A motor controller stands on an aluminium plate that cools it. Its solder joints and trimmed leads point down at the metal, on a vehicle that shakes; this part keeps them from touching. Datum: the board's centre, x along it.
- Board: 240 × 62 mm, its underside 5 mm above the plate.
- Eight standoffs, 4.2 mm across, at x ±40 and ±115, y ±27.5. They are in the plate before this part goes on.
- Two thermal pads, 22 × 44 mm, at x ±22, y 0. They must touch both metal and board.
- Up to 32 V. The plate gets warm.
- It must stay in place when the plate is taken down for service.
- 500 a year.

All that is needed is a thin, tough film between the joints and the metal. It is PET, 0.5 mm thick, die-cut and bonded to the plate. That leaves 4.5 mm up to the board, and at 32 V the film's strength is far more than enough.

The sheet is as large as the board, 240 × 62 mm, so no joint lies beyond it. Two openings, 24 × 46 mm, leave 1 mm round each thermal pad, so the pads sit directly on the plate and the heat doesn't have to cross the film.

The standoffs stand only 3.5 mm from the board's edge. Closed holes with 0.5 mm of play would leave a strip of 0.9 mm outside them, which would tear. The openings are therefore notches, 5.2 mm wide and open to the edge.

The model, in build123d:

```python
"""Board insulator. It lies on the belly plate, under the controller's solder joints."""

import math
from build123d import *

BOARD_L = 240
BOARD_W = 62
BOARD_SCREW_Y = 27.5
BOARD_SCREWS_X = (-115, -40, 40, 115)
STANDOFF_D = 4.2
PAD = (22, 44, 6)
PAD_X = 22
INSULATOR_T = 0.5


def pairs(xs, y):
    return [(x, side * y) for side in (-1, 1) for x in xs]


BOARD_SCREWS = pairs(BOARD_SCREWS_X, BOARD_SCREW_Y)

with BuildPart() as sheet:
    with BuildSketch():
        Rectangle(BOARD_L, BOARD_W)
        with Locations((-PAD_X, 0), (PAD_X, 0)):
            RectangleRounded(PAD[0] + 2, PAD[1] + 2, 2, mode=Mode.SUBTRACT)
        with Locations(*[(x, math.copysign(BOARD_W / 2, y)) for x, y in BOARD_SCREWS]):
            SlotCenterToCenter(BOARD_W - 2 * BOARD_SCREW_Y, STANDOFF_D + 1, rotation=90, mode=Mode.SUBTRACT)
    extrude(amount=INSULATOR_T)

result = sheet.part
```
